A jug's plastic collar, with its handle, must lock onto the steel neck by a 45 degree turn and come off again for cleaning. You design the neck's side of that lock; 200,000 a year.

Zero is the plane of the mouth's rim, and depths go down from it. The neck is 60.2 mm outside and straight for 5 mm, then flares. It is the wall of a vacuum and can't be pierced. A rubber seal slips over the rim and reaches 3.7 mm down outside, where it needs a smooth cylinder.

The collar brings four lugs, 90 degrees apart. Each takes up 46.5 degrees and reaches in to 65.2 mm diameter, with its bearing face 6.3 mm down. The collar's bore is 69.6 mm; four ribs, in to 66 mm, end the turn. Each lug starts with a ramp, and a pip at its top, 0.35 mm above the bearing face, keeps the collar from turning back; from pip to rib there are 30.8 degrees. Seal, steam and the full jug press the lock together with 155 N. It gets hot and wet.

Four tabs on a sleeve do the job in one pressing of 304 sheet, 0.8 mm thick. A washer is blanked, its hole is flanged up into the sleeve, and a trim die cuts the tabs. Nothing is undercut.

Each tab spans 30 degrees, so it passes the 43.5 degree gap between lugs with room to spare, and drops in between pip and rib with 0.8 degrees of play. The tabs reach 69 mm across and overlap the lugs by 1.9 mm; their ends meet the ribs. Over four tabs that gives about 133 mm², or 1.2 MPa on the plastic. In the steel, 39 N at 2.65 mm from the sleeve bends a section 16 mm wide to about 60 MPa, well below yield. Between the tabs the flange stops at 64.6 mm, 0.3 mm clear of the lugs.

The sleeve ends flush with the rim. About 3.9 mm of it lies flat on the neck, enough for spot welds, and its outside is the smooth cylinder for the seal.

The model, in OpenSCAD:

```openscad
// Anchor ring. A sleeve with four bayonet tabs. Its top lies flush with the mouth.
// Heights are from the table that the jug stands on; the rim, from which the brief's depths go down, is at MOUTH_Z.

$fn = 180;

SHEET = 0.5;
OUTER_SHEET = 0.6;
RING_SHEET = 0.8;
MOUTH_R = 29;
MOUTH_Z = 164.5;
NECK_R = MOUTH_R + SHEET + OUTER_SHEET;
// the anchor ring's bayonet
TABS = 4;
TAB_R = 34.5;
TAB_Z = 158.2;
TAB_ARC = 30;
FLANGE_R = 32.3;
FILLET_R = 0.5;
RING_R = NECK_R + RING_SHEET;
BEND_R = 2 * RING_SHEET;
BEND_Z = TAB_Z + RING_SHEET + BEND_R;
EPS = 0.01;

function polar(radius, angle) = radius * [cos(angle), sin(angle)];

function arc(radius, start, end, step = 2, centre = [0, 0]) =
    [for (angle = [start:step:end]) centre + polar(radius, angle)];

// The sleeve, with a flange bent outwards at its foot
module ring() {
    bend = [RING_R + BEND_R, BEND_Z];
    rotate_extrude()
        polygon(concat(
            [[RING_R, MOUTH_Z]],
            arc(BEND_R, 180, 270, 7.5, bend),
            [[TAB_R + 1, TAB_Z + RING_SHEET], [TAB_R + 1, TAB_Z]],
            arc(BEND_R + RING_SHEET, 270, 180, -7.5, bend),
            [[NECK_R, MOUTH_Z]]
        ));
}

// The plan of the flange and its tabs
module plan() {
    polygon([
        for (i = [0:TABS - 1])
            let (
                start = i * 360 / TABS,
                end = start + TAB_ARC,
                following = (i + 1) * 360 / TABS
            )
            each concat(arc(TAB_R, start, end), arc(FLANGE_R, end, following))
    ]);
}

// Both the outer and the inner corners of the plan are rounded
module tabs() {
    translate([0, 0, TAB_Z - EPS])
        linear_extrude(MOUTH_Z - TAB_Z + 2 * EPS)
            offset(r = -FILLET_R, $fn = 48)
                offset(r = 2 * FILLET_R, $fn = 48)
                    offset(delta = -FILLET_R)
                        plan();
}

intersection() {
    ring();
    tabs();
}
```
